A 590 g hand light hangs upright on a firefighter's coat, on cloth up to 5 mm thick. Design the clip on its back.

Zero is the flat mounting pad, measured downward from the pad's top end. The pad is 45.6 long and 29 wide, but only 23.4 wide at the top. It has M3 threaded inserts on its centreline at 5 and 31. Between them, at 11, a lanyard ring of 3 mm wire turns in a groove and stands 0.15 proud; its legs rise on each side, 29 apart, and must swing freely. The clip should keep the ring in and brake it lightly.

Below the pad the grip's flat back lies 11 mm deeper and is 21 wide. With no cloth, aim for 10 to 20 N there. It gets wet and hot. 10,000 a year.

Spring force, water and heat call for stainless spring steel: hard 301 strip, 0.8 mm thick, stamped and bent in a progressive die.

The leaf is 26 mm wide. Cloth lifts it off the pad as far as the lower screw's head, so 64.3 mm bends: 3 × 193,000 × 1.11 / 64.3³ = 2.4 N/mm. Bending it 6.2 mm further than it sits gives 15 N. With 5 mm of cloth it reaches 27 N and about 750 MPa at the screw hole, which hard strip can stand.

The program therefore draws the clip free, as the die must form it. With a first bend of 7.5° its foot would just touch the grip, press with no force at all, and miss the 10 N. At 14.2° the free foot lies 17.2 mm below the pad's face, 6.2 mm deeper than the grip.

The first bend, 14.2°, leads the leaf down to the grip. The next two form a rounded foot and a tip that flares about 8 mm off the grip once the clip is fitted, so cloth slides under. Inside bend radii are 6.4 mm, eight thicknesses, to avoid cracks.

The top 16 mm is only 20 mm wide and passes between the ring's legs. Screw holes above and below the groove let the plate bridge it, so it holds the ring in and rubs on it.

The part in FreeCAD (millimetres):

```python
"""Clip, drawn free, as the die must form it; the grip holds its foot 6.2 higher. Runs along x from its top end; z = 0 lies on the pad."""

import FreeCAD as App
import Part
from FreeCAD import Vector

PAD_TOP = 166
CLIP_T, CLIP_W, CLIP_BEND_R = 0.8, 26, 6.4
CLIP_SCREWS = (135, 161)  # heights above the light's bottom end, like PAD_TOP; one on each side of the D-ring, so that the clip closes its groove
CLIP_RUNS, CLIP_BENDS = (45.5, 41, 4.7, 8.5), (14.2, 30, -80)  # straights from the top down, and the bends between
CLIP_NECK_W, CLIP_NECK_L, CLIP_CORNER, CLIP_HOLE = 20, 16, 3, 3.4

# narrowed between the legs of the D-ring
neck = Part.makeBox(CLIP_RUNS[0], CLIP_NECK_W, CLIP_T, Vector(0, -CLIP_NECK_W / 2, 0))
body = Part.makeBox(CLIP_RUNS[0] - CLIP_NECK_L, CLIP_W, CLIP_T, Vector(CLIP_NECK_L, -CLIP_W / 2, 0))
clip = neck.fuse(body).removeSplitter()
corners = [
    e for e in clip.Edges
    if e.BoundBox.ZLength > CLIP_T / 2 and e.CenterOfMass.x < CLIP_NECK_L + 1
]
clip = clip.makeFillet(1, corners)
for z in CLIP_SCREWS:
    clip = clip.cut(Part.makeCylinder(CLIP_HOLE / 2, CLIP_T, Vector(PAD_TOP - z, 0, 0)))

end = Part.Face(Part.makePolygon([
    Vector(CLIP_RUNS[0], -CLIP_W / 2, 0),
    Vector(CLIP_RUNS[0], CLIP_W / 2, 0),
    Vector(CLIP_RUNS[0], CLIP_W / 2, CLIP_T),
    Vector(CLIP_RUNS[0], -CLIP_W / 2, CLIP_T),
    Vector(CLIP_RUNS[0], -CLIP_W / 2, 0),
]))
tilt = 0
pieces = []
for angle, run in zip(CLIP_BENDS, CLIP_RUNS[1:]):
    across = 1 if angle > 0 else -1
    centre = -across * (CLIP_BEND_R + CLIP_T / 2)
    axis = Vector(0, across, 0)
    pivot = end.CenterOfMass + App.Rotation(Vector(0, 1, 0), tilt).multVec(Vector(0, 0, centre))
    pieces.append(end.revolve(pivot, axis, abs(angle)))
    end = end.rotated(pivot, axis, abs(angle))
    tilt += angle
    straight = App.Rotation(Vector(0, 1, 0), tilt).multVec(Vector(run, 0, 0))
    pieces.append(end.extrude(straight))
    end = end.translated(straight)
clip = clip.multiFuse(pieces).removeSplitter()

tip = max(clip.Faces, key=lambda f: f.CenterOfMass.x)
result = clip.makeFillet(CLIP_CORNER, [e for e in tip.Edges if e.Length < CLIP_W / 2])
Part.show(result)
```
